When the robot's wrist bends too far, its housing should meet something kinder than a bare steel pin. Design that piece.

The pin is a 10 mm slotted spring pin, parallel to the bending axis and 59 mm behind it. It crosses a slot with cast walls 85 mm apart. The housing has a round barrel of 44 mm radius about the bending axis, which must turn freely past the piece. Its cylindrical nose, 41 mm in radius, points straight ahead at zero and swings up or down. The controller stops it at 115° each way; contact should come about 3° later.

The drive can press with 73 Nm. Grease and coolant mist may reach the piece. It must not rattle on the pin. One in each arm, 400 a year.

A plain sleeve on the pin stops the nose in both directions, so only its diameter needs working out. With an 11 mm radius, contact comes when the nose's axis passes 41 + 11 = 52 mm from the pin. That is arcsin(52 / 59) = 61.8° from straight back, or 118.2° of bend: 3.2° past the limit. The barrel still clears the sleeve by 59 − 11 − 44 = 4 mm.

The nose meets the sleeve 28 mm along its axis, so the drive's 73 Nm makes 73 / 0.028 = 2.6 kN at the pin. I choose acetal, which is tough, doesn't mark the housing, and isn't harmed by grease or coolant. It comes as 22 mm rod, so sawing to length and drilling through is all the work.

The length is 82 mm, which leaves 1.5 mm to each rough cast wall. The hole is 9.9 mm, so the 10 mm pin holds the sleeve tight and nothing rattles.

CAD program (build123d, mm):

```python
"""J5 buffer: the sleeve on the wrist's stop pin. z runs along the pin; the origin is the sleeve's middle, 59 mm behind the bending axis."""

import math
from typing import NamedTuple
from build123d import *

PITCH = {3: 0.5, 4: 0.7, 5: 0.8, 6: 1, 8: 1.25, 10: 1.5, 12: 1.75, 25: 1.5, 32: 1.5}
TAP_DRILL = {3: 2.5, 4: 3.3, 5: 4.2, 6: 5, 8: 6.8, 10: 8.5, 12: 10.2, 25: 23.5, 32: 30.5}
LEAD_IN = 0.5
DOWEL_SLOT = 1  # a dowel's slot is this much longer than wide; this piece has none
DRILL_POINT = 140


class Holes(NamedTuple):
    """Like holes: "drill", "tap", "ream", or a flat "seat" for a screw's head. spots are their mouths."""
    kind: str
    d: float
    depth: float
    spots: list
    way: Vector
    through: bool = False

    def on(self, plane):
        return self._replace(spots=[plane.from_local_coords(s) for s in self.spots], way=plane.from_local_coords(self.way) - plane.origin)


def holes(kind, d, spots, start, end, through=False):
    """Holes along z, from start to end."""
    return Holes(kind, d, abs(end - start), [Vector(u, v, start) for u, v in spots], Vector(0, 0, math.copysign(1, end - start)), through)


class Dowel(NamedTuple):
    """A pin along z that clocks a joint, half on each side of face unless it is sunk deeper."""
    d: float
    length: float
    spot: tuple
    face: float

    def floor(self, way):
        return self.face + way * (self.length / 2 + 1)

    def hole(self, way, through=None):
        return holes("ream", self.d, [self.spot], self.face, self.face + way * through if through else self.floor(way), bool(through))

    def slot(self):
        return oval(DOWEL_SLOT, self.d, self.spot, math.degrees(math.atan2(self.spot[1], self.spot[0])))


class Round(NamedTuple):
    """A turned shape along z. Each side is z, (diameter, to z), (diameter, to z), ...; (from, to diameter, to z) is a cone."""
    outside: tuple
    inside: tuple = ()
    edge: float = LEAD_IN

    def section(self):
        """Its (radius, z) outline, with every square outer corner chamfered."""
        def side(steps):
            z, points = steps[0], []
            for *ds, to in steps[1:]:
                points += [p for p in ((ds[0] / 2, z), (ds[-1] / 2, to)) if p not in points[-1:]]
                z = to
            return points

        outer = side(self.outside)
        ring = outer + (side(self.inside) if self.inside else [(0, outer[0][1]), (0, outer[-1][1])])[::-1]
        points = []
        for a, b, c in zip(ring[-1:] + ring, ring, ring[1:] + ring[:1]):
            into, out = Vector(*b) - Vector(*a), Vector(*c) - Vector(*b)
            if b[0] > 0 and self.edge and into.normalized().cross(out.normalized()).Z > 0.999:
                size = min(self.edge, 0.4 * into.length, 0.4 * out.length)
                points += [tuple(Vector(*b) + way.normalized() * size)[:2] for way in (-into, out)]
            else:
                points.append(b)
        return points


SLOT_CAST = 42.5
TILT_STOP, TILT_BUFFER = Dowel(10, 100, (-59, 0), 0), 22  # a spring pin across the slot in a tight acetal sleeve, which the nose meets both ways


def turn(points, plane=Plane.XY, mode=Mode.ADD):
    """Revolves a (radius, z) outline about the plane's normal."""
    with BuildSketch(Plane(plane.origin, plane.x_dir, -plane.y_dir)) as outline:
        Polygon(*points, align=None)
    return revolve(outline.sketch, Axis(plane.origin, plane.z_dir), mode=mode)


def oval(length, d, at=(0, 0), angle=0):
    """A circle of diameter d, drawn out by length."""
    with BuildSketch() as outline:
        with Locations(at):
            SlotCenterToCenter(length, d, rotation=angle) if length else Circle(d / 2)
    return outline.sketch


def hole_outline(group):
    r, depth, point = group.d / 2, group.depth, 1 / math.tan(math.radians(DRILL_POINT / 2))
    if group.through or group.kind == "seat":
        return [(0, 0), (r, 0), (r, depth), (0, depth)]
    core, floor = drilled(group)
    return [(0, 0), (r, 0), *([(r, depth), (core / 2, depth)] if floor > depth else []), (core / 2, floor), (0, floor + core / 2 * point)]


def drilled(group):
    """The drill's diameter and its full depth under a tap or reamer."""
    if group.kind == "tap":
        return TAP_DRILL[group.d], group.depth + 2.5 * PITCH[group.d]
    return (round(group.d - 0.2, 1), group.depth + 1) if group.kind == "ream" else (group.d, group.depth)


def drill(*groups):
    for group in groups:
        tool = turn(hole_outline(group), mode=Mode.PRIVATE)
        add([Plane(spot, z_dir=group.way).location * tool for spot in group.spots], mode=Mode.SUBTRACT)


def make_round(shape, *groups):
    with BuildPart() as piece:
        turn(shape.section())
        drill(*groups)
    return piece.part


J5_BUFFER = Round((1.5 - SLOT_CAST, (TILT_BUFFER, SLOT_CAST - 1.5)), edge=0)
J5_BUFFER_HOLE = holes("drill", TILT_STOP.d - 0.1, [(0, 0)], J5_BUFFER.outside[0], J5_BUFFER.outside[1][1], True)

result = make_round(J5_BUFFER, J5_BUFFER_HOLE)
```
